Twelve rollers hang under the turning plate of an indexing table and run along a cam's rib. Each needs a fixed pin to turn on. Heights are above the machine bed.
- Plate: a 21 mm H7 hole from 139 to 166, then a 24.2 mm pocket up to the tooling face at 182. Tooling must seat on that face alone.
- Needle cage 18x22x17, without rings, from 118.5 to 135.5. It needs a stop above it.
- Below, a retaining ring 4 mm thick bears on the pin's end at 118.5, held by a central M6x12 countersunk screw.
- When the table is locked, the rib pushes sideways with 5.92 kN at 127, from either side. The pin may not shift in the plate.
- The lower end dips in gear oil.
- We need 4,800 a year.

Needles run directly on this pin while it is bent to and fro, so it wants a hard skin over a tough core. It is turned from 16MnCr5 bar, case hardened and ground between centres.

The lower part, 18 mm across, is the needles' track. It ends at a step at 136, which stops the cage. That step is also the weakest section: 5,920 N × 9 mm / 573 mm³ = 93 N/mm², which is low. The M6 hole's drill point ends 3 mm short of it.

The shank is 21.05 mm, so it is pressed into the 21 mm hole and has no play to work loose. A 24 mm head stops it at the right height. An undercut below the head lets the grinding wheel run out. But its 0.6 mm radius reaches 0.3 mm past the edge of the plate's hole, and a sharp edge there would hold the head about 0.1 mm off its seat. So the plate's designer is asked for a 0.4 mm chamfer on that edge, at 166. It reaches 10.9 mm from the axis and the radius ends at 10.83 mm, so with it the head seats flat. The plate is still drawn without it, and no pin may be pressed in until it is cut. The chamfer costs no grip, as it lies beside the undercut. The head's top lies 0.3 mm under the tooling face, so tooling can't rest on it.

CAD program (build123d, mm):

```python
"""Follower stud."""

import math
from build123d import *

PITCH = {4: 0.7, 5: 0.8, 6: 1, 8: 1.25}
BREAK = 0.3
INSIDE_R = 0.5
LEAD_IN = (0.5, 1.5)
UNDERCUT, UNDERCUT_SIZES = "undercut", (2.5, 0.3, 0.6, 15)  # DIN 509 E0.6x0.3: width, depth, radius, run-out angle
CENTRE_A25 = (2.5, 5.3, 4.6)
CENTRE_D6 = (5, 8, 3)
PLATE_TOP = 182
STUD_HEAD_D = 24
STUD_TOP = PLATE_TOP - 0.3  # the heads lie under the ground face, so that the tooling seats on that alone
STUD_D, STUD_Z = 21, (136, 166)  # the shank, from the step that guides the needles to the head
STUD_PRESS = 0.05  # of the shank in its H7 seat, which alone holds the stud
END_RING_Z = 118.5
END_SCREW = (6, 12)
STUD_TAP_DEPTH = 10
ROLLER_CAGE = (18, 22, 17)
FLIP = Rot(0, 180, 0)


def half_section(*points):
    """A closed outline of (radius, z) or (radius, z, fillet), to be revolved about z."""
    with BuildSketch(Plane.XZ) as sketch:
        Polygon(*[point[:2] for point in points], align=None)
        for r, z, radius in [point for point in points if len(point) == 3]:
            fillet(sketch.vertices().sort_by_distance((r, z))[0], radius)
    return sketch.sketch


def turned(*corners):
    """The outline of a turned piece from its square corners, anticlockwise: (radius, z, how the corner is finished).
    A size chamfers an outside corner and rounds an inside one, a pair of sizes is a lead-in, and UNDERCUT relieves a ground seat."""
    points = []
    for before, (r, z, how), after in zip(corners[-1:] + corners[:-1], corners, corners[1:] + corners[:1]):
        back, on = (Vector(other[0] - r, other[1] - z).normalized() for other in (before, after))
        across, along = round(back.X + on.X), round(back.Y + on.Y)
        if how == UNDERCUT:
            width, depth, radius, angle = UNDERCUT_SIZES
            floor = r - across * depth
            new = [(r, z + along * width), (floor, z + along * (width - depth / math.tan(math.radians(angle)))), (floor, z, radius)]
        elif not how:
            new = [(r, z)]
        elif back.cross(on).Z > 0:
            new = [(r, z, how)]
        else:
            wide, long = how if isinstance(how, tuple) else (how, how)
            new = [(r, z + along * long), (r + across * wide, z)]
        points += [point for point in (new if abs(back.Y) > abs(back.X) else new[::-1]) if not points or math.dist(point[:2], points[-1][:2]) > 1e-6]
    return points


def turned_shaft(start, *steps):
    """The outline of a stepped shaft. A step is (diameter, finish of its first corner, up to z, finish of its last corner)."""
    corners, z = [(0, start, 0)], start
    for d, first, end, last in steps:
        corners += [(d / 2, z, first), (d / 2, end, last)]
        z = end
    return turned(*corners, (0, z, 0))


def ring(bore, outside, start, end, edge=0):
    with BuildPart() as part:
        with BuildSketch(Plane.XY.offset(start)):
            Circle(outside / 2)
            if bore:
                Circle(bore / 2, mode=Mode.SUBTRACT)
        extrude(amount=end - start)
        if edge:
            chamfer(part.edges().filter_by(GeomType.CIRCLE), edge)
    return part.part


def drilled(d, depth, lead=0):
    """The room of a blind hole that goes down from z = 0 and ends in the drill's point."""
    mouth = [(d / 2, -lead), (d / 2 + lead, 0)] if lead else [(d / 2, 0)]
    with BuildPart() as hole:
        revolve(half_section((0, 0), (0, -depth - 0.3 * d), (d / 2, -depth), *mouth), Axis.Z)
    return hole.part


def tapped(d, depth, lead=0):
    """The room of a blind tapped hole, drilled three pitches deeper than its thread."""
    with BuildPart() as hole:
        add(drilled(round(d - PITCH[d], 1), depth + 3 * PITCH[d]))
        add(ring(0, d, -depth, 0))
        if lead:
            Cone(d / 2, d / 2 + lead, lead, align=(Align.CENTER, Align.CENTER, Align.MAX))
    return hole.part


def centre_hole(d, mouth, depth):
    """The room of a centre hole of 60 degrees that goes down from z = 0."""
    with BuildPart() as hole:
        add(drilled(d, depth))
        Cone(d / 2, mouth / 2, (mouth - d) / 2 / math.tan(math.radians(30)), align=(Align.CENTER, Align.CENTER, Align.MAX))
    return hole.part


def ends(start, end):
    """The two ends of a shaft, each with its z pointing out."""
    return Pos(0, 0, start) * FLIP, Pos(0, 0, end)


def stud_outline():
    return turned_shaft(END_RING_Z, (ROLLER_CAGE[0], BREAK, STUD_Z[0], INSIDE_R), (STUD_D + STUD_PRESS, LEAD_IN, STUD_Z[1], UNDERCUT), (STUD_HEAD_D, 0.5, STUD_TOP, 0.6))


with BuildPart() as stud:
    revolve(half_section(*stud_outline()), Axis.Z)
    roller_end, top = ends(END_RING_Z, STUD_TOP)
    with Locations(top):
        add(centre_hole(*CENTRE_A25), mode=Mode.SUBTRACT)
    with Locations(roller_end):
        add([tapped(END_SCREW[0], STUD_TAP_DEPTH), centre_hole(*CENTRE_D6)], mode=Mode.SUBTRACT)

result = stud.part
```
